- Fixed inside an outer steel door, it holds the pin of the stay that stops the door at 100° and keeps it open.
- Datum: the leaf's inner face, and the top of the door opening.
- The leaf is 2 mm sheet. The bend of its top fold ends 11 below the datum.
- The stay is 8 thick and swings level, from 70.5 to 78.5 below the datum. Its pin stands 55 from the leaf: a shoulder screw put in from below, with 8 mm of M10 thread.
- With the door shut, the frame's stop hangs to 30 below the datum, 36 to 38 from the leaf.
- Worst load: wind of 35 m/s on the widest open leaf, 735 Pa × 2.93 m² × 664 / 298 mm = 4.8 kN along the stay. It pulls toward the hinge and away from the leaf, at 38° to it.
- Outdoor air when open. 1200 a year.

A 4.8 kN pull has to get into a 2 mm sheet, so the lug is wide and sits high, close to the leaf's stiff top fold. It is an angle cut and bent from 8 mm S235, which can be welded to the leaf.

- **Width, 120 mm:** the part of the pull along the leaf, 3.8 kN, acts 55 mm off its face. Over 120 mm that moment loads the lug's edges with 3800 × 55 / 120 = 1.7 kN. Half the width would double it.
- **Upright, 58 mm:** it ends 12 below the opening's top, 1 mm clear of the fold's bend.
- **Arm:** it lies 62 to 70 below the opening's top and passes under the frame's stop. It tapers toward the pin.
- **Thickness, 8 mm:** all 8 mm of the screw's thread engage. The outward pull, 3.0 kN, bends the upright to 3000 × 24.5 / (120 × 8² / 6) = 57 MPa.
- **Bend, 12 mm inside:** one and a half times the thickness, so the plate does not crack.

CAD program (build123d, mm):

```python
"""Stay lug. The leaf's inner face is y = 0; the arm's underside is z = 0, 70 below the top of the door opening."""

from build123d import *

BEND = 3
STAY_REACH = 55
STAY_T = 8
STAY_BEND = 12
STAY_LUG_W = 120
STAY_LUG_H = 58
UP = (0, 0, 1)
RIGHT = (1, 0, 0)
IN = (0, 1, 0)
CUT = Mode.SUBTRACT


def about(size, middle=0):
    return middle - size / 2, middle + size / 2


def plane(axis, at):
    """Square to an axis. Sketches on it are in (y, z), (x, z) or (x, y)."""
    return {"X": Plane.YZ.offset(at), "Y": Plane.XZ.offset(-at), "Z": Plane.XY.offset(at)}[axis]


def prism(sketch, axis, span, mode=Mode.ADD):
    """Extrudes a sketch over a span of an axis."""
    extrude(plane(axis, min(span)) * sketch, amount=max(span) - min(span), dir={"X": RIGHT, "Y": IN, "Z": UP}[axis], mode=mode)


def outline(points):
    """A polygon; a third number rounds that corner."""
    flat = [tuple(p[:2]) for p in points]
    clockwise = sum(a[0] * b[1] - b[0] * a[1] for a, b in zip(flat, flat[1:] + flat[:1])) < 0
    with BuildSketch() as s:
        Polygon(*(flat[::-1] if clockwise else flat), align=None)
        for p in points:
            if len(p) == 3:
                fillet(s.vertices().sort_by_distance((p[0], p[1], 0))[0], p[2])
    return s.sketch


def circles(d, spots=((0, 0),)):
    with BuildSketch() as s:
        with Locations(*spots):
            Circle(d / 2)
    return s.sketch


def folded(points, t, r=None):
    """Section of folded sheet. The metal lies left of the points; bends have the inside radius r, the usual one if not given."""
    line = [Vector(p[0], p[1]) for p in points]
    ways = [(b - a).normalized() for a, b in zip(line, line[1:])]
    near, far = [], []
    for i, p in enumerate(line):
        before, after = ways[max(i - 1, 0)], ways[min(i, len(ways) - 1)]
        q = p + Vector(-before.Y - after.Y, before.X + after.X) * (t / (1 + before.dot(after)))
        inside = points[i][2] if len(points[i]) == 3 else r or max(t, BEND)
        radii = ((), ()) if i in (0, len(ways)) else ((inside + t,), (inside,)) if before.cross(after).Z > 0 else ((inside,), (inside + t,))
        near.append((p.X, p.Y, *radii[0]))
        far.append((q.X, q.Y, *radii[1]))
    return outline(near + far[::-1])


def holes(d, axis, span, spots=((0, 0),)):
    prism(circles(d, spots), axis, span, CUT)


half, tip = STAY_LUG_W / 2, STAY_REACH + 16
with BuildPart() as p:
    prism(folded([(0, STAY_LUG_H), (0, 0), (tip, 0)], STAY_T, STAY_BEND), "X", about(STAY_LUG_W))
    prism(outline([(-half, 0), (half, 0), (half, 30), (15, tip, 10), (-15, tip, 10), (-half, 30)]), "Z", (0, STAY_LUG_H), Mode.INTERSECT)
    holes(10, "Z", (0, STAY_T), [(0, STAY_REACH)])

result = p.part
```
